The suction nozzle of a floor-cleaning robot needs a hood that gathers air over a 440 mm path and leads it into a 45 mm pipe at its middle. Measured from that middle and the floor, end plates close it at y ±220, two 5 mm arms stand on its top at y ±117 to ±122, and guided springs press on its top at x -14.8, y ±228.9, with 12 N each and 23 N when lifted. The springs are 102 mm long as fitted, below seats at z 150. Rubber lips up to 439 mm long screw to its front and rear with M4 screws. The hood must pass 15 mm steps, let in 20 mm tufts, and bear 10 kPa if it blocks. Damp lint and grit rub along it. Yearly need: 100.

An inverted channel gives the top, both lip faces and an open mouth from one blank. I fold it from 2 mm stainless 304, which needs no paint that grit would wear off, and it welds to the ends, arms and pipe.

It is 70 mm wide. Its top is at z 48, where the springs need their seat, and its lower edges are at z 22, which is 7 mm over a step. With the mouth blocked, 10 kPa across the 70 mm top bends a 1 mm strip with 6.1 N mm, or about 9 MPa.

The springs press outside the swept width, so the top runs on as two ears, 60 mm wide, to y ±244. The end plates stand right under their roots. Each wall has four 6 mm holes for M4 rivet nuts, 130 mm apart at z 33, so the lips can be changed from outside.

The part in build123d (millimetres):

```python
"""Nozzle hood."""

from collections import Counter
from build123d import *

EDGE_BREAK, BLANK_R = 0.3, 0.8  # on the cut edges and corners of the panels that a hand meets
RIVET_HOLE = {4: 6, 5: 7, 6: 9}
LEAD_HOLE = 25
NOZZLE_W = 70
NOZZLE_L = 440
NOZZLE_EAR = 244
NOZZLE_TOP = 48
NOZZLE_EDGE = 22
NOZZLE_T = 2
LIP_SCREW_Z = 33
LIP_SCREW_YS = (-195, -65, 65, 195)
DUCT_D = 45


def folded(plane, corners, t, r):
    """Section of a sheet t thick that lies to the left of the path through corners; r: the inside radius, or one for each bend."""
    path = [Vector(p) for p in corners]
    ways = [(b - a).normalized() for a, b in zip(path, path[1:])]
    left = [Vector(-w.Y, w.X) for w in ways]
    back = [path[0] + left[0] * t, *(p + (a + b) * (t / (1 + a.dot(b))) for p, a, b in zip(path[1:], left, left[1:])), path[-1] + left[-1] * t]
    bends = list(zip(r if isinstance(r, list) else [r] * len(ways), (a.cross(b).Z > 0 for a, b in zip(ways, ways[1:]))))
    with BuildSketch(plane) as section:
        with BuildLine():
            FilletPolyline(*path, radius=[inside + t * outer for inside, outer in bends])
            FilletPolyline(*back, radius=[inside + t * (not outer) for inside, outer in bends])
            Line(path[0], back[0])
            Line(path[-1], back[-1])
        make_face()
    return section.sketch


def holes(plane, spots, d, reach=10):
    """Round holes in the piece being built, reach to each side of plane."""
    with BuildSketch(plane) as circles:
        with Locations(*spots):
            Circle(d / 2)
    extrude(circles.sketch, amount=reach, both=True, mode=Mode.SUBTRACT)


def slab(width, depth, z0, z1, r=0, at=(0, 0), plane=Plane.XY, mode=Mode.ADD):
    with BuildSketch(plane.offset(z0)) as shape:
        with Locations(at):
            RectangleRounded(width, depth, r) if r else Rectangle(width, depth)
    extrude(shape.sketch, amount=z1 - z0, mode=mode)


def is_cut(face, t):
    """A cut face is no wider than its sheet is thick."""
    return 2 * face.area < t * sum(edge.length for edge in face.edges())


def round_corners(piece, t):
    """Rounds the blank's corners and reliefs in the sheet piece being built, t thick."""
    normals = {}
    for face in piece.faces().filter_by(lambda face: is_cut(face, t)):
        for edge in face.edges():
            normals.setdefault(edge, []).append(face.normal_at(edge @ 0.5))
    fillet([edge for edge, pair in normals.items() if len(pair) == 2 and pair[0].get_angle(pair[1]) > 1], BLANK_R)


def break_edges(piece, t, size):
    """Chamfers both rims of each cut in the sheet piece being built; holes for screws, nuts and panel devices stay square. With size 0 it is left as cut."""
    if size:
        uses = Counter(edge for face in piece.faces() if not is_cut(face, t) for edge in face.edges())
        chamfer([edge for edge, count in uses.items() if count == 1 and not (edge.is_closed and 2 * edge.radius < LEAD_HOLE)], size)


edge_break = EDGE_BREAK

half, t = NOZZLE_W / 2, NOZZLE_T
with BuildPart() as hood:
    extrude(folded(Plane.XZ, [(half, NOZZLE_EDGE), (half, NOZZLE_TOP), (-half, NOZZLE_TOP), (-half, NOZZLE_EDGE)], t, t), amount=NOZZLE_L / 2, both=True)
    slab(NOZZLE_W - 5 * t, 2 * NOZZLE_EAR, NOZZLE_TOP - t, NOZZLE_TOP, 8)
    top = Plane.XY.offset(NOZZLE_TOP)
    holes(top, [(0, 0)], DUCT_D + 0.2)
    holes(Plane.YZ, [(y, LIP_SCREW_Z) for y in LIP_SCREW_YS], RIVET_HOLE[4], NOZZLE_W)
    round_corners(hood, t)
    break_edges(hood, t, edge_break)

result = hood.part
```
